The column of a drilling head joins its drive end to the barrel by which the head is clamped. 1,500 a year; coolant splash.

Datum: spindle axis, foot z = 0, y to the back.

- Below: a neck with M6 screws from beneath at (±37, -14), (±35, 51), and 6 mm dowels at (-36, 0), (36, 39).
- Above: a steel barrel, M70 x 1.5, end face at z = 181, 74 mm diameter above the thread, clamped from z = 204. Its groove at z = 194.5 to 197.5 needs grease from outside.
- A 10 mm guide rod at (26, 11) ends at z = 180.
- Keep clear up to z = 172: (-27, -20), (10, -20), (38, 6), (38, 31), (27, 31), (27, 50), (18, 60), (-18, 60), (-27, 50). A 40 mm quill passes above.
- A 16 mm stop pin at (-21, 22) rises with the moving parts and needs a face at z = 172 to strike.
- A switch vane leaves to the right at y = 12 to 29, z = 33 to 154.
- A grease gun comes in from the right at y = 21, z = 32, to a nipple on the moving parts.
- A motor stands in front, up to y = -20 and z = 133.
- Sheet parts screw to side faces at x = ±45 with M4: left y = -13, z = 30, 158; right y = -15, z = 76, 110 and y = 44, z = 45, 140.
- Load: 1.6 kN along the axis, 4.7 kN peak.

This is a hollow column with a precise socket on top, so I cast it in grey iron round one core and machine only sides, foot, socket, window and holes. Iron expands nearly like the steel barrel, so the pilot keeps its fit when warm.

The front stays open below z = 172. That gives the motor its room and lets a key reach the mechanism. Four posts in the corners take the M6 threads, and between them the side walls thin to 5 mm on the right and 6 mm on the left for the moving parts.

The barrel seats on a floor at z = 181, in an M70 thread with a 74 mm pilot 10 mm long above it. The 9 mm ceiling below has a 43 mm hole for the quill, holds the guide rod's end and halts the stop pin.

A window in the right wall, y = 8 to 31 and z = 20 to 166, passes the vane and the grease gun. A 6 mm hole at the back of the 83 mm collar takes a grease nipple that feeds the barrel's groove.

The model, in CadQuery:

```python
"""Body."""

import math
import cadquery as cq

ROD_AT = (26, 11)  # guide rod
LEAD_IN = 0.5
EDGE_BREAK = 0.3
PITCH = {2: 0.4, 4: 0.7, 5: 0.8, 6: 1, 8: 1.25, 10: 1.5}
RELIEF_W = 3  # run-out groove of the socket's M70 thread
DOWEL_D = 6
DOWELS = [(-36, 0), (36, 39)]  # they stand out of the neck
DOWEL_DEPTH = 11
EDGE_R = 2
ROOM_R = 3
TIER_TOP = 105  # the neck's foot, above the head's underside; the sheet parts' screw heights below count from there too
NECK_H = 31
NECK_Z = TIER_TOP
BODY_BOLTS = [(-37, -14), (37, -14), (-35, 51), (35, 51)]  # M6
BODY_BOLT_THREAD = 14
ROD_D = 10
BODY_Z = NECK_Z + NECK_H
BODY_HALF, BODY_FRONT, BODY_BACK, BODY_H = 45, -44, 67, 189
BODY_FRONT_CUT, BODY_BACK_CUT = 18, 16  # corner chamfers
WALL_FRONT = BODY_FRONT + BODY_FRONT_CUT  # the side walls end here
BODY_ROOM_H = 172
BODY_ROOM = [(-33, -30), (33, -30), (33, -21), (30, -18), (30, -4), (40, 3), (40, 33), (29.5, 33), (29.5, 54), (22.5, 61.5),
             (-22.5, 61.5), (-29.5, 54), (-29.5, 43), (-39, 36), (-39, 13), (-30, 6), (-30, -18), (-33, -21)]  # cored, with four posts
BODY_STEP_Z, BODY_STEP = 184, 3  # the top stands in from the sides, above the covers
BODY_DRAFT, EAVE_DRAFT = 1, 3
COLLAR_D, COLLAR_TOP = 83, 204
SOCKET_FLOOR, SOCKET_PILOT = 181, 10  # takes the barrel
TAIL_HOLE = 43
WINDOW_Y, WINDOW_Z, WINDOW_R = (8, 31), (20, 166), 7  # for the vane and the grease gun
SIDE_THREAD = 9  # depth of the M4 holes in the side walls
BARREL_D = 74
BARREL_THREAD = 70
BARREL_FOOT = 16.5
PILOT_FIT = 0.02
NIPPLE_D = 6
COVER_SCREW_Z = (166, 294)
COVER_LEFT_SCREW_Y = -13
STRIP_SCREW_Y = -15
STRIP_SCREW_Z = (212, 246)
PANEL_SCREW_Y = 44
PANEL_SCREW_Z = (181, 276)


def rise(height, angle):
    return height * math.tan(math.radians(angle))


def turned(outside):
    """The solid within an outer (radius, z) line that is revolved about z."""
    section = [(0, outside[0][1]), *outside, (0, outside[-1][1])]
    section = [p for i, p in enumerate(section) if i == 0 or p != section[i - 1]]
    return cq.Workplane("XZ").polyline(section).close().revolve(360, (0, 0, 0), (0, 1, 0))


def blind_hole(d, depth, core):
    """A tapped or reamed hole down from z = 0: its lead-in, size d to depth, then the drill's further way and its point."""
    end = depth + max(2.5 * (d - core), 1.5)
    return turned([(0, -end - 0.3 * core), (core / 2, -end), (core / 2, -depth), (d / 2, -depth), (d / 2, -EDGE_BREAK), (d / 2 + EDGE_BREAK, 0)]).val()


def tapped(d, depth):
    return blind_hole(d, depth, round(d - PITCH[d] + 0.01, 1))


def reamed(d, depth):
    return blind_hole(d, depth, round(d - 0.2, 1))


def facing(point, way):
    """A place whose z points along way."""
    return cq.Plane(origin=point, normal=way).location


DOWN = (0, 0, -1)
LEFT = (-1, 0, 0)
RIGHT = (1, 0, 0)


def body_outside():
    """The outer shape, parted at y = 0."""
    half = [(BODY_HALF - BODY_FRONT_CUT, BODY_FRONT), (BODY_HALF, WALL_FRONT), (BODY_HALF, BODY_BACK - BODY_BACK_CUT), (BODY_HALF - BODY_BACK_CUT, BODY_BACK)]
    side = [(BODY_FRONT, BODY_ROOM_H + rise(BODY_FRONT_CUT, EAVE_DRAFT)), (WALL_FRONT, BODY_ROOM_H), (WALL_FRONT, 0),
            (BODY_BACK, 0), (BODY_BACK, BODY_H - rise(BODY_BACK, BODY_DRAFT)), (0, BODY_H), (BODY_FRONT, BODY_H - rise(-BODY_FRONT, BODY_DRAFT))]
    collar = cq.Workplane("XY", origin=(0, 0, BODY_STEP_Z)).circle(COLLAR_D / 2).extrude(COLLAR_TOP - BODY_STEP_Z)
    return (
        cq.Workplane("XY")
        .polyline([*half, *[(-x, y) for x, y in half[::-1]]])
        .close()
        .extrude(BODY_H)
        .intersect(cq.Workplane("YZ").polyline(side).close().extrude(BODY_BACK, both=True))
        .union(collar)
        .edges()
        .filter(lambda e: e.geomType() != "LINE" and e.Center().z < BODY_H + 1)
        .fillet(EDGE_R)
    )


def body_room():
    return (
        cq.Workplane("XY")
        .polyline(BODY_ROOM)
        .close()
        .extrude(BODY_ROOM_H)
        .edges("|Z")
        .filter(lambda e: e.Center().y > WALL_FRONT)
        .fillet(ROOM_R)
        .faces(">Z")
        .edges()
        .filter(lambda e: e.Center().y > BODY_ROOM[0][1] + 1)
        .fillet(EDGE_R)
    )


SOCKET_BORE = [(TAIL_HOLE / 2, BODY_ROOM_H), (TAIL_HOLE / 2, SOCKET_FLOOR), (BARREL_THREAD / 2, SOCKET_FLOOR), (BARREL_THREAD / 2, COLLAR_TOP - SOCKET_PILOT),
               (BARREL_D / 2, COLLAR_TOP - SOCKET_PILOT), (BARREL_D / 2, COLLAR_TOP - LEAD_IN), (BARREL_D / 2 + LEAD_IN, COLLAR_TOP)]
INNER_RELIEF = 0.5  # an inside thread's run-out, over its diameter
COLLAR_NIPPLE_Z, COLLAR_NIPPLE_DEPTH = SOCKET_FLOOR + BARREL_FOOT, (COLLAR_D - BARREL_THREAD) / 2
LEFT_HOLES = [(COVER_LEFT_SCREW_Y, z - BODY_Z) for z in COVER_SCREW_Z]
RIGHT_HOLES = [(STRIP_SCREW_Y, z - BODY_Z) for z in STRIP_SCREW_Z] + [(PANEL_SCREW_Y, z - BODY_Z) for z in PANEL_SCREW_Z]

steps = (
    cq.Workplane("XY", origin=(0, 0, BODY_STEP_Z))
    .pushPoints([(-BODY_HALF, 0), (BODY_HALF, 0)])
    .rect(2 * BODY_STEP, 2 * BODY_BACK)
    .extrude(COLLAR_TOP - BODY_STEP_Z)
)
relief = cq.Workplane("XY", origin=(0, 0, SOCKET_FLOOR)).circle((BARREL_THREAD + INNER_RELIEF) / 2).extrude(RELIEF_W)
# for the nipple that feeds the barrel's groove
nipple_hole = cq.Workplane("XZ", origin=(0, COLLAR_D / 2, COLLAR_NIPPLE_Z)).circle(NIPPLE_D / 2).extrude(COLLAR_NIPPLE_DEPTH)
rod_hole = cq.Workplane("XY", origin=(*ROD_AT, BODY_ROOM_H)).circle((ROD_D + PILOT_FIT) / 2).extrude(SOCKET_FLOOR - BODY_ROOM_H)
window = (
    cq.Workplane("YZ", origin=(BODY_HALF, sum(WINDOW_Y) / 2, sum(WINDOW_Z) / 2))
    .rect(WINDOW_Y[1] - WINDOW_Y[0], WINDOW_Z[1] - WINDOW_Z[0])
    .extrude(-WINDOW_R)
    .edges("|X")
    .fillet(WINDOW_R)
)

body = (
    body_outside()
    .cut(body_room())
    .cut(steps)
    .cut(turned(SOCKET_BORE))
    .cut(relief)
    .cut(nipple_hole)
    .cut(rod_hole)
    .cut(window)
)
for x, y in BODY_BOLTS:
    body = body.cut(tapped(6, BODY_BOLT_THREAD).moved(facing((x, y, 0), DOWN)))
for x, y in DOWELS:
    body = body.cut(reamed(DOWEL_D, DOWEL_DEPTH).moved(facing((x, y, 0), DOWN)))
for y, z in LEFT_HOLES:
    body = body.cut(tapped(4, SIDE_THREAD).moved(facing((-BODY_HALF, y, z), LEFT)))
for y, z in RIGHT_HOLES:
    body = body.cut(tapped(4, SIDE_THREAD).moved(facing((BODY_HALF, y, z), RIGHT)))

result = body
```
